- Seals the lid of a small outdoor robot's hull against rain and splashes. The lid is opened for service.
- Lid: 630 x 240 mm, corners R2.
- It lands on side walls 10 mm wide and on end flanges 15 mm deep.
- 26 steel spacers, 6 mm across and 1 mm high, set the closed gap at 1 mm. They must stay with the lid when it is lifted.
- Spacers along each side, 5 mm in from the edge, measured from the front edge: 8, 100, 185, 215, 295, 390, 475, 556, 586 and 618 mm.
- Spacers at each end, 10 mm in from the edge: on the centreline and 75 mm to each side.
- Needed: 5 a year.

The gap is fixed at 1 mm, so the free thickness decides the seal. Foam of 1.5 mm is squeezed by a third, and the solid spacers keep the screws from crushing it further. I take closed-cell foam, since open cells would soak up water.

The ring follows the lid's outline. It is 10 mm wide along the sides and 15 mm at the ends, so it covers the whole landing. The inside corners are R4.

The spacer holes are 5.8 mm for 6 mm spacers. The foam grips them, and they lift off with the lid that it is bonded to. Along the sides this leaves 2.1 mm of foam on each side of a hole, the narrowest part of the seal.

It is cut in one piece, without a joint to leak. For five a year a plotting knife does it, and no die is made.

The part in CadQuery (millimetres):

```python
"""Lid gasket. x runs rearward, with the lid's front edge at x = 70; y = 0 is the centreline."""

import cadquery as cq

HULL_Y = 120
WALL_T = 10
HULL_FRONT = 70
HULL_REAR = 700
PAN_FLANGE = 15
GASKET_T = 1.5
GASKET_W = 10
LIMITER_D = 6
LIMITER_GRIP = 0.2
SEAM_Y = HULL_Y - WALL_T / 2
LID_SCREW_X = [78, 170, 365, 460, 545, 688]
LUG_X = [270, 641]
LUG_SCREW = 15
LUG_SCREW_X = [x + u * LUG_SCREW for x in LUG_X for u in (-1, 1)]
LUG_SCREWS = [(x, s * SEAM_Y) for s in (-1, 1) for x in LUG_SCREW_X]
LID_END_SCREWS = [(x, y) for x in (HULL_FRONT + 10, HULL_REAR - 10) for y in (-75, 0, 75)]
LID_SCREWS = [(x, s * SEAM_Y) for s in (-1, 1) for x in LID_SCREW_X] + LID_END_SCREWS


def rounded_plate(length, width, radius):
    return (
        cq.Workplane("XY", origin=((HULL_FRONT + HULL_REAR) / 2, 0, 0))
        .rect(length, width)
        .extrude(GASKET_T)
        .edges("|Z")
        .fillet(radius)
    )


opening = rounded_plate(HULL_REAR - HULL_FRONT - 2 * PAN_FLANGE, 2 * (HULL_Y - GASKET_W), 4)

gasket = (
    rounded_plate(HULL_REAR - HULL_FRONT, 2 * HULL_Y, 2)
    .faces(">Z")
    .workplane(origin=(0, 0, 0))
    .pushPoints(LID_SCREWS + LUG_SCREWS)
    .hole(LIMITER_D - LIMITER_GRIP)
    .cut(opening)
)

result = gasket
```
